- Turns a hybrid stepper's rotor and a worm round a fixed central tube.
- Datum: the shaft's rear end, Z 0.
- Fixed tube through the middle: 9.525 mm outside; it must not touch.
- Motor bearings: 12 mm bore, 6 mm wide, starting at Z 5.7 and Z 33.
- Rotor: two steel stacks of 14 mm bore with an axially magnetised ring between them, from Z 12.5 to 26.5, pushed on from the rear.
- Worm: 12 mm bore, Z 39 to 65, bonded on with retaining compound, with an M3 set screw at Z 44.
- Nose bearing: 12 mm bore, Z 65 to 69.
- Encoder hub: 12.04 mm bore, Z 0 to 4.7.
- Torque 0.14 N m, thrust up to 109 N, 1,280 rpm.
- Indoors; 1,000 a year.

The bearings fix the outside at 12 mm and the tube fixes the inside, so the wall is thin. A 10.2 mm bore leaves 0.34 mm round the tube and 0.9 mm of metal. Even where only 0.7 mm remains, at the flat, torsion is about 140 / (2 × 97 × 0.7) = 1 MPa.

I use stainless 303 because it is practically non-magnetic. A plain steel shaft would short the rotor magnet's flux from stack to stack. It is turned from tube and its seats are ground.

Diameters step so that each part slides to its place, save the rear bearing, which is pressed on over the encoder hub's length too. The motor bearing journals are 12.01 mm for a light press, the rotor seat is 14.03 mm, and the front length is 11.98 mm for worm and nose bearing. A 15 mm collar from Z 26.5 to 33 stops the rotor on one side and the front bearing on the other. A flat 0.2 mm deep takes the worm's set screw and still leaves 0.7 mm of wall. The screw only keys the worm and is just nipped, since a hard turn could dent the wall toward the tube; the retaining compound takes the thrust.

The model, in CadQuery:

```python
"""Shaft. Hollow motor shaft: a tight journal for each motor bearing, a press seat for the rotor, and a slip seat with a flat for the worm.
The shaft's rear end, Z 0 in the brief, lies at Z 18 here."""

import cadquery as cq

LEAD_IN = 0.3
STACK_L = 6
MAGNET_L = 2
ROTOR_Z = 30.5
MAIN_BEARING = (12, 15.8, 24, 6)
WASHER_Z = 22.5
WASHER_H = 1.2
FRONT_BEARING_Z = 51
REAR_BEARING_Z = WASHER_Z + WASHER_H
REAR_SHOULDER = REAR_BEARING_Z + MAIN_BEARING[3]
ROTOR_TOP = ROTOR_Z + 2 * STACK_L + MAGNET_L
SHAFT_D, SHAFT_BORE, SHAFT_Z, ROTOR_SEAT_D, COLLAR_D = 12, 10.2, (18, 87), 14, 15
PRESS, BEARING_GRIP, SLIP = 0.03, 0.01, 0.02
FLAT_DEPTH = 0.2
SHAFT_FLAT_Z = (58.3, 65.7)
WORM_Z = FRONT_BEARING_Z + MAIN_BEARING[3]


def turned(*profile):
    """A body of revolution about Z from (radius, Z) corners."""
    return cq.Workplane("XZ").polyline(profile).close().revolve(360, (0, 0, 0), (0, 1, 0))


(z0, z1) = SHAFT_Z
tight, slip = (SHAFT_D + BEARING_GRIP) / 2, (SHAFT_D - SLIP) / 2
seat, collar = (ROTOR_SEAT_D + PRESS) / 2, COLLAR_D / 2

shaft = turned(
    (SHAFT_BORE / 2, z0),
    (tight - LEAD_IN, z0),
    (tight, z0 + LEAD_IN),
    (tight, REAR_SHOULDER),
    (seat - LEAD_IN, REAR_SHOULDER),
    (seat, REAR_SHOULDER + LEAD_IN),
    (seat, ROTOR_TOP),
    (collar, ROTOR_TOP),
    (collar, FRONT_BEARING_Z),
    (tight, FRONT_BEARING_Z),
    (tight, WORM_Z - 0.5),
    (slip, WORM_Z - 0.2),
    (slip, z1 - LEAD_IN),
    (slip - LEAD_IN, z1),
    (SHAFT_BORE / 2, z1),
)
flat = (
    cq.Workplane("XY", origin=(SHAFT_D / 2 - FLAT_DEPTH + 1, 0, SHAFT_FLAT_Z[0]))
    .box(2, 8, SHAFT_FLAT_Z[1] - SHAFT_FLAT_Z[0], centered=(True, True, False))
)

result = shaft.cut(flat)
```
